An apple must be held firmly and never bruised. Four of these fingers, spaced at 90°, close round it; eight a year.

Datum: the floor of the finger's socket, and the gripper's centre axis.
- The socket is 20 × 20 mm and 19 mm deep, between 32 and 52 mm from the axis. Its cheeks have two 3.4 mm cross holes, 9.5 mm above the floor, at 37 and 47 mm from the axis.
- Apples are 65 to 85 mm across, centred on the axis about 73 mm above the floor.
- The socket swings about a cross pin 17 mm below the floor, 38 mm from the axis: 11° inward, 24° outward.
- The drive presses the finger on the fruit with up to 10 N at 69 mm height.
- Closed without fruit, the four tips must not collide.

Juice, dew and leaves are normal. A worn finger should be changed with one small key and a spanner.

The finger should bend round the fruit without needing a joint. Two 2 mm skins run from root to tip, joined by 2 mm ribs about 11 mm apart. When the inner skin is pushed in, the ribs make the tip curl toward the apple, which spreads the 10 N.

It is 118 mm long, so the tip passes the apple's middle by 45 mm. Its depth falls from 20 mm to 4 mm. Width falls from 26 mm to 10 mm near the end. At full inward swing the tips are 10 mm from the axis, so anything wider than 20 mm there would collide.

The root is 20.4 mm wide and is squeezed into the 20 mm socket. Two 3.2 mm cross holes take M3 screws.

TPU is tough and elastic. I mould it in two aluminium halves, parted at mid-width with 0.6° draft, and gate it at the hidden root. A tool is dear for eight a year, but gives dense skins with no layers to peel.

The part in FreeCAD (millimetres):

```python
"""Finger. A soft fin-ray finger: two skins joined by ribs wrap round the fruit.

The gripper's centre axis is x = y = 0, with z toward the tip; the floor of the socket is z = 207.
"""

import math
import FreeCAD as App
import Part
from FreeCAD import Vector

FAR = Vector(0, 1, 0)

FINGER_ROOT, FINGER_TIP, FINGER_WIDTH, FINGER_SKIN, FINGER_RIBS = 207, 325, (26, 10), 2, 8
FINGER_BLOCK, FINGER_TANG = 226, 20  # the root ends here; its width in the bracket's socket
SOCKET_WALL = 2.5
TANG_SQUEEZE = 0.2
FINGER_DRAFT = 0.6
FINGER_INSIDE, FINGER_OUTSIDE = (32, 38, 35), (52, 51, 39)  # radius at root, middle and tip


def finger_screws():
    """Through both cheeks of the socket and the finger's root."""
    half = FINGER_TANG / 2 + SOCKET_WALL
    x_mid, z_mid = (FINGER_INSIDE[0] + FINGER_OUTSIDE[0]) / 2, (FINGER_ROOT + FINGER_BLOCK) / 2
    return [Part.makeCylinder(3.2 / 2, 2 * half, Vector(x_mid + x, -half, z_mid), FAR) for x in (-5, 5)]


levels, middle = (FINGER_BLOCK, (FINGER_BLOCK + FINGER_TIP) / 2, FINGER_TIP), (FINGER_ROOT + FINGER_BLOCK) / 2
step = (FINGER_TIP - FINGER_BLOCK - 8) / FINGER_RIBS
root, tip = (w / 2 for w in FINGER_WIDTH)
tang = FINGER_TANG / 2 + TANG_SQUEEZE
draft = root * math.tan(math.radians(FINGER_DRAFT))  # inset of the side at the finger's full width

inside = Part.Circle(*[Vector(x, 0, z) for x, z in zip(FINGER_INSIDE, levels)])
outside = Part.Circle(*[Vector(x, 0, z) for x, z in zip(FINGER_OUTSIDE, levels)])


def arc_x(circle, grow, z):
    """The x at height z on a circle whose radius grows by grow."""
    return circle.Center.x + math.sqrt((circle.Radius + grow) ** 2 - (z - circle.Center.z) ** 2)


def arc_foot(circle, grow, x):
    """The height at which the lower half of the grown circle meets x."""
    return circle.Center.z - math.sqrt((circle.Radius + grow) ** 2 - (x - circle.Center.x) ** 2)


def arc_edge(circle, grow, y, start, end):
    """The arc of the grown circle at y, between two heights."""
    return Part.Arc(*[Vector(arc_x(circle, grow, z), y, z) for z in (start, (start + end) / 2, end)]).toShape()


def side(y, inset):
    """The finger's outline at y, moved inward by inset."""
    left, right = FINGER_INSIDE[0] + inset, FINGER_OUTSIDE[0] - inset
    bottom, top = FINGER_ROOT + inset, FINGER_TIP - inset
    inner = arc_edge(inside, inset, y, arc_foot(inside, inset, left), top)
    outer = arc_edge(outside, -inset, y, top, arc_foot(outside, -inset, right))
    a, b = inner.valueAt(inner.FirstParameter), inner.valueAt(inner.LastParameter)
    c, d = outer.valueAt(outer.FirstParameter), outer.valueAt(outer.LastParameter)
    e, f = Vector(right, y, bottom), Vector(left, y, bottom)
    return Part.Wire([inner, Part.makeLine(b, c), outer, Part.makeLine(d, e), Part.makeLine(e, f), Part.makeLine(f, a)])


def cell(y, low, high, grow):
    """A cell between the skins at y, moved outward by grow."""
    low, high, skin = low - grow, high + grow, FINGER_SKIN - grow
    if high < FINGER_BLOCK:
        left, right = FINGER_INSIDE[0] + skin, FINGER_OUTSIDE[0] - skin
        corners = [(left, low), (left, high), (right, high), (right, low), (left, low)]
        return Part.makePolygon([Vector(x, y, z) for x, z in corners])
    inner = arc_edge(inside, skin, y, low, high)
    outer = arc_edge(outside, -skin, y, high, low)
    a, b = inner.valueAt(inner.FirstParameter), inner.valueAt(inner.LastParameter)
    c, d = outer.valueAt(outer.FirstParameter), outer.valueAt(outer.LastParameter)
    return Part.Wire([inner, Part.makeLine(b, c), outer, Part.makeLine(d, a)])


sections = [(-root, draft), (0, 0), (root, draft)]
part = Part.makeLoft([side(y, inset) for y, inset in sections], True, True)

spans = []
for k in range(FINGER_RIBS):
    centre = FINGER_BLOCK + step * (k + 0.5)
    spans.append((centre - (step - FINGER_SKIN) / 2, centre + (step - FINGER_SKIN) / 2))
for centre in (middle - 5.5, middle + 5.5):
    spans.append((max(centre - 2.5, FINGER_ROOT + FINGER_SKIN), centre + 2.5))
cells = [Part.makeLoft([cell(y, low, high, grow) for y, grow in sections], True, True) for low, high in spans]
part = part.cut(cells)

taper = [(tang, FINGER_ROOT), (tang, FINGER_BLOCK), (root, FINGER_BLOCK + 10), (root, FINGER_BLOCK + 20), (tip, FINGER_TIP - 3), (tip - 2, FINGER_TIP)]
outline = taper + [(-y, z) for y, z in taper[::-1]]
width = Part.Face(Part.makePolygon([Vector(0, y, z) for y, z in outline + outline[:1]]))
part = part.common(width.extrude(Vector(60, 0, 0)))
part = part.cut(finger_screws())

result = part
Part.show(result)
```
